- Covers the drive bay at the rear of a pedestrian truck and carries its instruments.
- Datum: the tiller's vertical axis at floor level; y backward.
- Side covers begin at x = ±375. A lid ends at y = -256, with its top at z = 950. A steel skirt stands behind at y = 64, its sides 263 high and its middle, between x = ±98, 333. Forward of y = -90 its sides, at x = ±368 to ±374, rise as far as z = 800.
- Fixing: two M6 threads at x = ±345, y = -223, z = 942.
- Leads beneath reach z = 850 as far back as y = -149.
- The tiller's dome has a radius of 66. Lowered and turned sideways, the arm's near side runs from y = -47 at x = 70 to y = -41 at x = 335, about z = 370 to 480.
- Instrument plate: 92 high, 340 to 432 wide, centred at y = -108, z = 832, facing the operator and leaning back 13°. Four M4 screws hold it, at x = ±55, 32 below its centre, and at x = ±186, 32 above; two instruments pass through at x = ±125 on M16 studs. An isolator needs a 22.3 hole at x = -224, y = -210.
- Must lift off with the tiller in place. 120 a year.

This is one large curved skin with light loads, and 120 a year suits vacuum forming over a single mould. I choose ABS, whose wall ends at about 3.1 mm after drawing.

The top falls gently backward from the lid, clears the leads and turns down in front of the tiller. At the arm's height the back is drawn in to a waist, so the lowered arm can swing fully to either side. Below that a shelf runs out to just inside the skirt. It is notched round the tiller: 140 across at the axis, which clears the dome by 4, and open behind, so the hood comes off without touching the tiller.

The instrument plate sits in a pocket with walls at 45° and rounded edges, which the sheet can follow without tearing. The sides are trimmed open at x = ±374, since the side covers close them. The fixing holes are 7 for M6.

CAD program (CadQuery, mm):

```python
"""Hood. The tiller's axis, the brief's y = 0, is at y = 835 here; x and z are as in the brief."""

import math
import cadquery as cq

SIDES = (-1, 1)
CLEAR = {3: 3.4, 4: 4.5, 5: 5.5, 6: 6.6, 8: 9, 10: 11, 12: 13.5, 16: 17.5}
SKIRT_X = 374
SKIRT_TOP = 263
BUTTON_HOLE = 22.3
HOOD_WALL, HOOD_FRONT, HOOD_TOP, HOOD_FALL = 3.1, 586, 946, 4
HOOD_ROWS = [(0, 716, 760, 752, 892, 395, 348, 342), (70, 716, 762, 756, 892, 400, 348, 342), (140, 715, 768, 776, 892, 420, 355, 341), (220, 713, 772, 783, 890, 420, 362, 338),
             (300, 710, 772, 786, 878, 425, 368, 334), (348, 705, 768, 786, 860, 425, 372, 330), (372, 690, 752, 782, 826, 425, 372, 326), (388, 670, 732, 766, 800, 425, 372, 326)]
HOOD_NOTCH = [(50, 102), (0, 140)]  # behind the tiller's axis, across: the hood lifts off past the tiller
HOOD_SCREW, ISOLATOR = (345, 612), (-224, 625)
DASH = [(170, -46, 34), (216, 46, 18)]
DASH_AT = (727, 832)
DASH_TILT = 13
DASH_SCREWS = [(s * x, y) for s in SIDES for x, y in ((55, -32), (186, 32))]
DASH_UNIT = 125
TILLER_Y = 835
HINGE_Z = 410


def hood_top(y):
    return HOOD_TOP - (y - 560) * math.tan(math.radians(HOOD_FALL))


def on_hood_top(x, y):
    """A place on the outside of the hood's flat top, over this point of its inside."""
    return cq.Location((x, y, hood_top(y)), (-HOOD_FALL, 0, 0)) * cq.Location((0, 0, HOOD_WALL))


HOOD_NET = [[cq.Vector(x, y, z) for y, z in [*[(y, hood_top(y)) for y in (570, 620, brow - 35, brow)], (brow + 12, 885), ((brow + chest) / 2 + 8, 800), (chest, 690), (waist, 560), (waist, cove),
                                             (waist + 2, heel), ((waist + lip) / 2, (heel + toe) / 2), (lip - 2, toe), (lip, 300), (lip, 250)]]
            for x, brow, chest, waist, lip, cove, heel, toe in [*[(-r[0], *r[1:]) for r in HOOD_ROWS[:0:-1]], *HOOD_ROWS]]


def drawn_to(points, t):
    """The point at t, 0 to 1, of the cubic B-spline that these corners pull into shape."""
    corners = [points[0] * 2 - points[1], *points, points[-1] * 2 - points[-2]]
    k = min(int(t * (len(points) - 1)), len(points) - 2)
    u = t * (len(points) - 1) - k
    weights = ((1 - u) ** 3, 3 * u**3 - 6 * u * u + 4, -3 * u**3 + 3 * u * u + 3 * u + 1, u**3)
    columns = zip(*[c.toTuple() for c in corners[k:k + 4]])
    return cq.Vector(*[sum(w * c / 6 for w, c in zip(weights, column)) for column in columns])


def hood_section(u, lift):
    """The hood's outline at one place across it, lifted off its inside."""
    rows = [[drawn_to(column, min(max(u + e, 0), 1)) for column in zip(*HOOD_NET)] for e in (-1e-4, 0, 1e-4)]
    points = []
    for v in (k / 26 for k in range(27)):
        across = drawn_to(rows[2], v) - drawn_to(rows[0], v)
        along = drawn_to(rows[1], min(v + 1e-4, 1)) - drawn_to(rows[1], max(v - 1e-4, 0))
        normal = across.cross(along).normalized()
        points.append(drawn_to(rows[1], v) + cq.Vector(0, normal.y, normal.z) * (lift / (1 - normal.x**2)))
    corner = cq.Vector(points[0].x, points[0].y, points[-1].z)
    return cq.Wire.assembleEdges([
        cq.Edge.makeSpline(points, parameters=list(range(27))),
        cq.Edge.makeLine(points[-1], corner),
        cq.Edge.makeLine(corner, points[0]),
    ])


def hood_body(lift):
    return cq.Solid.makeLoft([hood_section(k / 28, lift) for k in range(29)])


DASH_PLACE = cq.Location((0, *DASH_AT), (DASH_TILT - 90, 0, 0)) * cq.Location((0, 0, 0), (0, 0, 180))


def dish(wire, depth, radius):
    """A hollow with walls at 45 degrees and a rounded floor edge, from its floor."""
    return cq.Workplane(obj=wire).toPending().extrude(depth, taper=-45).faces("<Z").edges().fillet(radius)


def dash_wire(grow):
    (x0, y0, r0), (x1, y1, r1) = DASH
    dash = (
        cq.Sketch()
        .polygon([(x0, y0), (x1, y1), (-x1, y1), (-x0, y0), (x0, y0)])
        .vertices("<Y").fillet(r0).reset()
        .vertices(">Y").fillet(r1).reset()
    )
    return dash.wires().val().offset2D(grow)[0]


def hood_form(wall):
    """The hood's outside with the dash sunk into it, or its inside if the wall is 0."""
    under = HOOD_WALL - wall
    pocket = dish(dash_wire(4 + under * math.tan(math.radians(22.5))), 32, 8 + under)
    body = cq.Workplane(obj=hood_body(wall)).cut(pocket.val().moved(DASH_PLACE * cq.Location((0, 0, -under))))
    # the pocket's rim is the only opening within a face
    rim = [wire for face in body.faces().vals() for wire in face.innerWires()]
    return body.newObject(rim).edges().fillet(8 + wall)


def hood_holes():
    """Place, diameter: each is drilled along its z."""
    return [*[(on_hood_top(s * HOOD_SCREW[0], HOOD_SCREW[1]), 7) for s in SIDES], (on_hood_top(*ISOLATOR), BUTTON_HOLE),
            *[(DASH_PLACE * cq.Location((x, y, 0)), CLEAR[4]) for x, y in DASH_SCREWS],
            *[(DASH_PLACE * cq.Location((s * DASH_UNIT, 0, 0)), 18) for s in SIDES]]


bounds = (
    cq.Workplane()
    .box(2 * SKIRT_X, 1000 - HOOD_FRONT, 1000 - (SKIRT_TOP + 2), centered=(True, False, False))
    .translate((0, HOOD_FRONT, SKIRT_TOP + 2))
)
part = hood_form(HOOD_WALL).intersect(bounds).cut(hood_form(0))
for place, d in hood_holes():
    part = part.cut(cq.Workplane(obj=cq.Solid.makeCylinder(d / 2, 24, cq.Vector(0, 0, -12)).moved(place)))
for y, d in HOOD_NOTCH:
    part = part.cut(cq.Workplane("XY", origin=(0, TILLER_Y + y, SKIRT_TOP)).circle(d / 2).extrude(HINGE_Z - SKIRT_TOP))

result = part
```
